This part passes the push of a ball nut to a sliding carriage plate that carries a thumb contact. Datum: the plate's underside, with x along the slide (outward positive) and y across it.

- Ball nut: axis at y 14, 15 below the plate. Body 10 mm, flange 20 mm with flats 14 apart, two 2.9 mm holes 15 apart across the slide. The flange lies on the inward side.
- The nut must find its own centre before it is fixed.
- The outward face stops against an end support at x 1. The support's top is 8 below the plate, and a recess in its face, 11 mm wide and 6.3 deep, takes the end of the nut's body.
- Plate: a 3.4 mm hole at (−5, 19.5), and a 2 mm dowel at (0, 9.5) standing 3.5 below it. A rib under the plate ends at y 3.6.
- At the inner end of the stroke, the region behind the nut passes over a support whose top is 6 below the plate.
- The bed is 25 below the plate.
- Force: 60 N continuous, 120 N at stall.
- Quantity: one a year.

Two heights shape this piece. Behind the nut only 6 mm is free, so the foot is 5 mm thick and clears the support by 1 mm. At the nut there is room to hang a wall 22 mm down, 3 mm above the bed.

The wall is 20 mm wide and 3 mm thick. At 120 N it bends most where it leaves the foot, 10 mm above the nut's axis: 1,200 N mm over 30 mm³ is 40 MPa, low for aluminium 6061-T6.

The nut's body passes through a 10.3 mm hole, so it can settle on the screw before two M2 screws fix its flange. One M3 screw draws the foot to the plate, and the dowel keeps it from turning.

It is milled as a T from one block, so the wall stays square to the foot without a joint. The foot's outward lip, 3.5 mm long, passes over the end support with 3 mm to spare.

The part in OpenSCAD (millimetres):

```openscad
// Nut lug.

$fn = 96;
eps = 0.01;

LEAD_IN = 0.3;
DRILL_POINT = 140;
GUIDE_H = 10;
NUT_D = 10;
NUT_CIRCLE = 15;
BED_FLOOR = 5;
BAR = 20;
SCREW_Y = 14;
SCREW_H = 10;
LUG_T = 3;
LUG_W = 20;
LUG_DROP = 7;
NUT_SEAT = NUT_D + 0.3;  // each ball nut floats in its lug, and is screwed tight once it has centred itself at the outer end of its stroke
LUG_FRONT = 1;
LUG_FOOT = [-9, 4.5];
LUG_FOOT_T = 5;
LUG_SCREW = [-5, 19.5];
COLUMN_Y = 9.5;
COLUMN_DOWEL_D = 2;
COLUMN_DOWEL_DROP = 3.5;
DOWN = [180, 0, 0];
PLUS_X = [0, 90, 0];

// One through hole, from its mouth along +z.
module through_hole(d, depth) {
    translate([0, 0, -eps])
        cylinder(d = d, h = depth + 2 * eps);
}

// One reamed hole, from its mouth along +z.
module reamed_hole(d, depth) {
    r = d / 2;
    // Radius and full depth of the drill that goes before the reamer.
    pilot_r = (d - 0.2) / 2;
    deep = depth + 0.6;
    rotate_extrude()
        polygon([
            [0, -eps], [r + LEAD_IN, -eps], [r + LEAD_IN, 0], [r, LEAD_IN],
            [r, depth], [pilot_r, depth],
            [pilot_r, deep], [0, deep + pilot_r / tan(DRILL_POINT / 2)]
        ]);
}

module block(x0, x1, y0, y1, z0, z1) {
    translate([x0, y0, z0])
        cube([x1 - x0, y1 - y0, z1 - z0]);
}

LUG_AXIS_Z = BED_FLOOR + SCREW_H - BAR - GUIDE_H;

module lug_holes() {
    translate([LUG_SCREW[0], LUG_SCREW[1], 0])
        rotate(DOWN) through_hole(3, LUG_FOOT_T);
    translate([0, COLUMN_Y, 0])
        rotate(DOWN) reamed_hole(COLUMN_DOWEL_D, COLUMN_DOWEL_DROP + 0.5);
    translate([LUG_FRONT - LUG_T, SCREW_Y, LUG_AXIS_Z])
        rotate(PLUS_X) through_hole(NUT_SEAT, LUG_T);
    for (s = [-1, 1])
        translate([LUG_FRONT - LUG_T, SCREW_Y + s * NUT_CIRCLE / 2, LUG_AXIS_Z])
            rotate(PLUS_X) through_hole(2, LUG_T);
}

y0 = SCREW_Y - LUG_W / 2;
y1 = SCREW_Y + LUG_W / 2;

module lug() {
    difference() {
        union() {
            block(LUG_FOOT[0], LUG_FOOT[1], y0, y1, -LUG_FOOT_T, 0);
            block(LUG_FRONT - LUG_T, LUG_FRONT, y0, y1, LUG_AXIS_Z - LUG_DROP, 0);
        }
        lug_holes();
    }
}

lug();
```
